The spout of our reagent pump pulls off for cleaning, and this piece connects it. Distances run outward from the pump's axis.

- **Valve:** a nipple 11 mm across, chamfered from 50.5 to its end at 51.5; a hexagon behind it ends at 43.5. Inside, a 6 mm safety ball must be held with its outer side at 30.5, through a 4.6 mm throat at 31.5 to 32.3. From there the bore opens to 6.8 mm at 33.5 and 8.8 mm at the nipple's end. Off the valve, the ball must be free.
- **Discharge tube:** FEP, 6 × 4.4 mm, inner end at 76.
- **Arm:** two plates straddle you. A fork at 54.5 to 57 clicks on a 10.4 mm neck; a yoke at 59.5 to 62, with a 10.8 mm slot, holds you lengthwise.
- **Cap holder:** a clip with a 9.1 mm eye, at 81 to 83.

Liquid passes at 33 cm³/s and up to 0.5 bar: strong acids, alkalis, solvents. It is autoclaved at 121 °C and pulled off by hand, with about 40 N. Make 8,000 a year.

It has to seal on the valve, come off by hand and hold a ball open meanwhile. PFA suits the reagents, and its softness lets one small bead do the sealing.

The bead is 10.85 mm, 0.15 mm tight on the nipple. It ends 1.2 mm before the nipple's chamfer, so the arm's play doesn't open the joint. The tube is pushed in 11 mm deep. The inner 6 mm of its bore grips it at 5.75 mm, and there a ridge of 5.61 mm bites into it; the outer 5 mm is a clear lead-in, 6.15 to 6.55 mm wide.

A flat nose reaches in to 30.5 and holds the ball. Its tip, 2.6 × 1.1 mm, passes the throat; its root is a web across the bore, which leaves about 10 mm² for the liquid.

Pressure pushes the coupling off with 0.05 × 95 = 4.8 N. Two collars, 2.7 mm apart, pass this to the yoke. The fork's groove is wider, 3.3 mm, so the fork only clicks. At the outer end a 9 mm seat with a shoulder takes the cap holder. Jaws in the mould form the grooves.

The part in build123d (millimetres):

```python
"""Coupling. Its z is the distance from the pump's axis."""

import math
from build123d import *

PORT_DEPTH = 9
BLOCK_R = 19.5
BALL_D = 6
SEAT_MOUTH = 6.8
SEAT_ANGLE = 30
SPRING_D = 5.3
WIRE = 0.35
SPRING_FITTED = 13
NIPPLE_D = 11
NIPPLE_END = 51.5
TIGHT, TUBE_BARB = 0.25, 0.07  # the discharge tube's interference, on the diameter, and the height of the barb that bites beyond it, on the radius
SEAT_SLOPE = math.tan(math.radians(SEAT_ANGLE))
BALL_TO_APEX = BALL_D / 2 / math.sin(math.radians(SEAT_ANGLE))
BALL_PROUD = BALL_TO_APEX - SEAT_MOUTH / 2 / SEAT_SLOPE
BALL_TO_SPRING = math.sqrt(BALL_D ** 2 - (SPRING_D - 2 * WIRE) ** 2) / 2
VALVE_X = BLOCK_R - PORT_DEPTH
BALL_X = VALVE_X + BALL_PROUD
SPRING_X = BALL_X + BALL_TO_SPRING
SAFETY_X = SPRING_X + SPRING_FITTED + BALL_TO_SPRING
TUBE_D = 6
TUBE_X = 76
FORK_X = 54.5
YOKE_X = 59.5
FORK_T = 2.5
NECK_D = 10.4
CLIP_X = 81
CLIP_D = 9
COUPLING_X, COUPLING_END, COUPLING_R, COUPLING_TIGHT = 44, 87, 7.4, 0.15
BEAD_X, BEAD_W = NIPPLE_END - 2.2, 0.6  # the coupling's bead stays on the nipple through all the arm's play


def outline(plane, *points):
    """A closed outline on a plane; a third number rounds that corner."""
    with BuildSketch(plane) as sketch:
        Polygon(*[p[:2] for p in points], align=None)
        for p in points:
            if len(p) == 3:
                fillet(sketch.vertices().sort_by_distance((*p[:2], 0))[0], p[2])
    return sketch.sketch


def turned(*points, mode=Mode.ADD):
    return revolve(outline(Plane.XZ, *points), Axis.Z, mode=mode)


shoulder, socket, bead, grip = FORK_X - 0.4, NIPPLE_D / 2 + 0.05, (NIPPLE_D - COUPLING_TIGHT) / 2, (TUBE_D - TIGHT) / 2
with BuildPart() as coupling:
    turned((socket + 0.2, COUPLING_X), (COUPLING_R, COUPLING_X), (COUPLING_R - 0.15, shoulder), (NECK_D / 2, shoulder), (NECK_D / 2, YOKE_X + FORK_T + 1),
           (NECK_D / 2 - 0.25, CLIP_X - 0.2), (CLIP_D / 2, CLIP_X - 0.2), (CLIP_D / 2 - 0.1, COUPLING_END), (grip + 0.4, COUPLING_END),
           (grip + 0.2, TUBE_X + 6.5), (grip, TUBE_X + 6), (grip - TUBE_BARB, TUBE_X + 4.2), (grip, TUBE_X + 4), (grip, TUBE_X), (2.65, TUBE_X),
           (2.35, NIPPLE_END), (socket, NIPPLE_END), (socket, BEAD_X + 0.5), (bead, BEAD_X), (bead, BEAD_X - BEAD_W), (socket, BEAD_X - BEAD_W - 0.6))
    for x in (YOKE_X - 2.1, YOKE_X + FORK_T + 0.1):  # a collar on each side of the arm's yoke
        turned((NECK_D / 2 - 1, x), (COUPLING_R - 0.2, x), (COUPLING_R - 0.2, x + 2), (NECK_D / 2 - 1, x + 2))
    with BuildSketch(Plane.XY.offset(SAFETY_X + BALL_D / 2)):  # the nose that holds the safety ball open
        Rectangle(2.6, 1.1)
    with BuildSketch(Plane.XY.offset(NIPPLE_END + 1.5)):
        Rectangle(6.8, 1.5)
    loft()

result = coupling.part
```
